Please design the body of a right-angle indexing drive, 400 a year. It bolts down by four M8 screws in any of its six faces. Heights are from the base, in mm.

- Output axis vertical. Top face at 106: cover with 90 pilot, M95 x 1.5 thread and 127 flange, on a shim seated at 102.
- Below: 52 x 13 bearing cup, back at 17.5; M72 x 1.5 retainer, with a ledge at 10.5 for its lock screws.
- Input sleeves' axis at 53, offset 70. Side faces 132 apart each take a 77 sleeve, flange ledge 13.5 deep, and an M85 x 1.5 ring.
- Inside: 89 roller circle at 52.5; 76 x 50 cam, with nuts to 33 either side that a fitter must reach.
- Back: sunk 87 x 47 plate centred at 53, six M4 screws at 37.5 x 36 pitch; stack 6.1 deep.
- Three Rp1/4 oil ports.

Length limit 220. Load: 2,110 N sideways at 145.

The rooms inside are wider than their mouths: 102 mm behind the 90 mm bore, and 81 mm high behind the 77 mm ones. Cores form that directly, so I cast it in iron, stress relieve it, then bore and tap.

The body is 196 mm long. Sunk panels in the top, bottom and sides take out iron and leave only the lands there to be machined; the wall between panel and cam room is 5.5 mm. The panels have 8 degrees of draft and 3 mm fillets.

A 66 x 26 mm window in the back reaches both nuts. The plate's pocket is 6.5 mm deep, so nothing stands proud, and its M4 holes stay blind in the remaining 12.5 mm of wall.

Top and side M8 holes cross in the upper corners. They are threaded 22 mm deep, which keeps 13 mm of whole thread. The cover's recess leaves a lip of only 1.25 mm at the front and at each side face, which needs care in handling.

The model, in FreeCAD:

```python
"""Housing."""

import FreeCAD as App
import Part
from FreeCAD import Vector
from math import radians, sqrt, tan

CENTRES = 70
EDGE, LEAD_IN = 0.5, 1
RUN_OUT = 3
DRILL_POINT = 140
WIDTH, HEIGHT, FRONT, BACK = 132, 106, -66, 130
MID = HEIGHT / 2
MOUNT_X, MOUNT_Y, MOUNT_Z = 103, 167, 80
BASE_Y, END_Z = 143, 36  # pitches that keep the holes underneath and in the ends clear of all others
MOUNT_TAP = (8, 6.8, 15, 18, 10)
DEEP_TAP = (8, 6.8, 22, 26, 10)  # top and side holes meet in the upper corners, and go deeper to keep 1.5 d of whole thread
TOP_PANEL = (84, 75, 8, 7)  # width, radius of the land round the bore, corner radius, depth
SIDE_PANEL = (65, 67, 4.5, 6)
PANEL_DRAFT, PANEL_FILLET = 8, 3
TURRET_ROOM_D, TURRET_ROOM_FLOOR, TURRET_ROOM_ROOF = 102, 19, 82
CUP_BOSS_D, CUP_BOSS_TOP = 70, 31  # round the lower bearing
CAM_ROOM_W, CAM_ROOM_D = 74, 81
BACK_WALL, ROOM_FILLET = 19, 5
PORT_D = 13.16
PORT_X, PORT_Z, PORT_TAP = 25, 35, (PORT_D, 11.8, 13, 26, 14)
PORTS = [("back", (PORT_X, PORT_Z)), ("front", (0, 0)), ("back", (-PORT_X, -PORT_Z))]
WINDOW = (66, 26, 7)
ACCESS_POCKET = (88, 48, 7)
ACCESS_DEPTH = 6.5
ACCESS_SCREWS = (37.5, 36, 3, 2)
ACCESS_TAP = (4, 3.3, 7.5, 9, 4.4)
LOWER_BEARING = (25, 52, 16.25, 15, 13)  # 30205
COVER_SHIM = (95, 115, 1)  # under the cover's flange, for the turret's height
COVER_D, COVER_GAP = 127, 1.25
COVER_T, COVER_PILOT, COVER_THREAD = 3, 90, 95  # the turret with its rollers goes in through the pilot's bore
COVER_STEP = 93
RECESS_FLOOR = HEIGHT - COVER_T - COVER_SHIM[2]
COVER_LEDGE = COVER_STEP - 2
COVER_SEAT = [(COVER_PILOT, MID, COVER_LEDGE, LEAD_IN),
              (COVER_THREAD, COVER_LEDGE, RECESS_FLOOR, EDGE),
              (COVER_D + 2 * COVER_GAP, RECESS_FLOOR, HEIGHT, 0)]
SUNK = 0.5
RING_THREAD = 85
CARRIER_SHOULDER = 13
CARRIER_PILOT = 77
CARRIER_LEDGE = SUNK + CARRIER_SHOULDER
CARRIER_SEAT = [(RING_THREAD, 0, CARRIER_LEDGE, EDGE), (CARRIER_PILOT, CARRIER_LEDGE, MID, LEAD_IN)]
RETAINER_THREAD = 72
THREAD_L = 7
RETAINER_LEDGE = SUNK + THREAD_L + RUN_OUT
RETAINER_SEAT = [(RETAINER_THREAD, 0, RETAINER_LEDGE, EDGE), (LOWER_BEARING[1], RETAINER_LEDGE, MID, LEAD_IN)]


def plane_at(origin, x_dir, normal):
    """The placement of a plane from its origin, X direction and normal."""
    return App.Placement(Vector(*origin), App.Rotation(x_dir, normal.cross(x_dir), normal, "ZXY"))


def shift(x, y, z=0):
    return App.Placement(Vector(x, y, z), App.Rotation())


MIDDLE = Vector(0, (FRONT + BACK) / 2, MID)
RIGHT, LEFT, BEHIND = Vector(1, 0, 0), Vector(-1, 0, 0), Vector(0, 1, 0)
AHEAD, UP, DOWN = Vector(0, -1, 0), Vector(0, 0, 1), Vector(0, 0, -1)
FACES = {"right": (plane_at((WIDTH / 2, MIDDLE.y, MID), BEHIND, RIGHT), (MOUNT_Y, MOUNT_Z), DEEP_TAP),
         "left": (plane_at((-WIDTH / 2, MIDDLE.y, MID), BEHIND, LEFT), (MOUNT_Y, MOUNT_Z), DEEP_TAP),
         "bottom": (plane_at((0, MIDDLE.y, 0), BEHIND, DOWN), (BASE_Y, MOUNT_X), MOUNT_TAP),
         "top": (plane_at((0, MIDDLE.y, HEIGHT), BEHIND, UP), (MOUNT_Y, MOUNT_X), DEEP_TAP),
         "front": (plane_at((0, FRONT, MID), RIGHT, AHEAD), (MOUNT_X, END_Z), MOUNT_TAP),
         "back": (plane_at((0, BACK, MID), RIGHT, BEHIND), (MOUNT_X, END_Z), MOUNT_TAP)}
PORT_PLACES = [FACES[face][0] * shift(*at) for face, at in PORTS]
ACCESS_SEAT = FACES["back"][0] * shift(0, 0, -ACCESS_DEPTH)
TOP_PLANES = [plane_at((0, 0, HEIGHT), BEHIND, UP), plane_at((0, 0, 0), BEHIND, DOWN)]
SIDE_PLANES = [plane_at((WIDTH / 2, CENTRES, MID), AHEAD, RIGHT), plane_at((-WIDTH / 2, CENTRES, MID), AHEAD, LEFT)]


def outline(rows, bore=False):
    """The (radius, z) points along a stepped shaft or bore, with its exposed corners chamfered."""
    way, points = -1 if bore else 1, []
    for i, (d, start, end, edge) in enumerate(rows):
        before, after = (edge and not (0 <= k < len(rows) and way * rows[k][0] > way * d) for k in (i - 1, i + 1))
        points += [(d / 2 - way * edge, start), (d / 2, start + edge)] if before else [(d / 2, start)]
        points += [(d / 2, end - edge), (d / 2 - way * edge, end)] if after else [(d / 2, end)]
    return points


def revolved(*points):
    """The solid of a half section through (radius, z) points, revolved about Z."""
    corners = [Vector(r, 0, z) for r, z in points]
    face = Part.Face(Part.makePolygon(corners + corners[:1]))
    return face.revolve(Vector(0, 0, 0), Vector(0, 0, 1), 360)


def stepped(rows, bore=False):
    return revolved((0, rows[0][1]), *outline(rows, bore), (0, rows[-1][2]))


def point(d):
    """Height of the cone that a drill leaves."""
    return d / 2 / tan(radians(DRILL_POINT / 2))


def tapped_hole(thread, drill, thread_depth, depth, sink):
    """A countersunk blind tapped hole, down from z = 0."""
    return revolved((0, 0), (sink / 2, 0), (thread / 2, (thread - sink) / 2), (thread / 2, -thread_depth),
                    (drill / 2, -thread_depth), (drill / 2, -depth), (0, -depth - point(drill)))


def panel_wire(width, land, corner, inset, z):
    """The panel's outline at height z, with its walls moved in by inset."""
    length = BACK - FRONT
    y = width / 2 - corner
    x = sqrt((land + corner) ** 2 - y ** 2)
    outward = Vector(x, y, 0).normalize()
    side = Vector(x, width / 2 - inset, z)
    middle = Vector(x, y, z) + (Vector(0, 1, 0) - outward).normalize() * (corner - inset)
    inner = outward * (land + inset) + Vector(0, 0, z)
    end = Vector(length, width / 2 - inset, z)
    side_2, middle_2, inner_2, end_2 = (Vector(p.x, -p.y, p.z) for p in (side, middle, inner, end))
    curves = [Part.LineSegment(end, side),
              Part.Arc(side, middle, inner),
              Part.Arc(inner, Vector(land + inset, 0, z), inner_2),
              Part.Arc(inner_2, middle_2, side_2),
              Part.LineSegment(side_2, end_2),
              Part.LineSegment(end_2, end)]
    return Part.Wire([c.toShape() for c in curves])


def panel(width, land, corner, depth):
    """A sunk panel below z = 0, which runs along +X from the land round a bore out through the end of the housing."""
    mouth = panel_wire(width, land, corner, 0, 0)
    floor = panel_wire(width, land, corner, depth * tan(radians(PANEL_DRAFT)), -depth)
    sunk = Part.makeLoft([mouth, floor], True, True)
    # The floor's edges, but for the one outside the housing
    edges = [e for e in sunk.Edges
             if e.CenterOfMass.z < -depth + 0.01 and e.CenterOfMass.x < BACK - FRONT - 1]
    return sunk.makeFillet(PANEL_FILLET, edges)


def oil_room():
    # The cored room round turret and cam
    turret_room = Part.makeCylinder(TURRET_ROOM_D / 2, TURRET_ROOM_ROOF - TURRET_ROOM_FLOOR,
                                    Vector(0, 0, TURRET_ROOM_FLOOR))
    turret_room = turret_room.cut(Part.makeCylinder(CUP_BOSS_D / 2, CUP_BOSS_TOP))
    turret_room = turret_room.makeFillet(ROOM_FILLET, [e for e in turret_room.Edges if isinstance(e.Curve, Part.Circle)])

    r, corner, back = CAM_ROOM_D / 2, ROOM_FILLET + 2, BACK - BACK_WALL
    mid = corner * (1 - sqrt(0.5))

    def at(y, z):
        return Vector(-CAM_ROOM_W / 2, y, MID + z)

    curves = [Part.Arc(at(CENTRES, r), at(CENTRES - r, 0), at(CENTRES, -r)),
              Part.LineSegment(at(CENTRES, -r), at(back - corner, -r)),
              Part.Arc(at(back - corner, -r), at(back - mid, -r + mid), at(back, -r + corner)),
              Part.LineSegment(at(back, -r + corner), at(back, r - corner)),
              Part.Arc(at(back, r - corner), at(back - mid, r - mid), at(back - corner, r)),
              Part.LineSegment(at(back - corner, r), at(CENTRES, r))]
    side = Part.Face(Part.Wire([c.toShape() for c in curves]))
    room = side.extrude(Vector(CAM_ROOM_W, 0, 0))
    room = room.makeFillet(ROOM_FILLET, [e for e in room.Edges if e.BoundBox.XLength < 1])
    return room.fuse(turret_room).removeSplitter()


def rounded_box(width, height, corner, depth):
    """A block with rounded corners, from z = 0 to z = depth."""
    box = Part.makeBox(width, height, abs(depth), Vector(-width / 2, -height / 2, min(depth, 0)))
    return box.makeFillet(corner, [e for e in box.Edges if e.BoundBox.ZLength > 1])


def grid(dx, dy, nx=2, ny=2):
    """Placements in a grid centred on the origin."""
    return [shift((i - (nx - 1) / 2) * dx, (j - (ny - 1) / 2) * dy) for i in range(nx) for j in range(ny)]


def placed(shape, places):
    return [shape.transformed(place.toMatrix()) for place in places]


housing = Part.makeBox(WIDTH, BACK - FRONT, HEIGHT, Vector(-WIDTH / 2, FRONT, 0))
housing = housing.makeChamfer(EDGE, housing.Edges)
cuts = []
for planes, sunk in ((TOP_PLANES, panel(*TOP_PANEL)), (SIDE_PLANES, panel(*SIDE_PANEL))):
    cuts += placed(sunk, planes)
cuts.append(oil_room())
# Seats of the output cover, the lower bearing with its retainer, and the two carriers with their rings
for rows in (COVER_SEAT, RETAINER_SEAT):
    cuts.append(stepped(rows, bore=True))
seat = stepped(CARRIER_SEAT, bore=True)
turn = App.Placement(Vector(0, 0, 0), App.Rotation(Vector(1, 0, 0), 180))
cuts += placed(seat, [plane * turn for plane in SIDE_PLANES])
# Four M8 mounting holes a face
for plane, pitches, tap in FACES.values():
    cuts += placed(tapped_hole(*tap), [plane * spot for spot in grid(*pitches)])
# Oil ports, and the access cover's pocket, window and screw holes
cuts += placed(tapped_hole(*PORT_TAP), PORT_PLACES)
for size, depth in ((ACCESS_POCKET, ACCESS_DEPTH), (WINDOW, ACCESS_DEPTH - BACK_WALL - 1)):
    cuts += placed(rounded_box(*size, depth), [ACCESS_SEAT])
cuts += placed(tapped_hole(*ACCESS_TAP), [ACCESS_SEAT * spot for spot in grid(*ACCESS_SCREWS)])
for tool in cuts:
    housing = housing.cut(tool)

result = housing
Part.show(result)
```
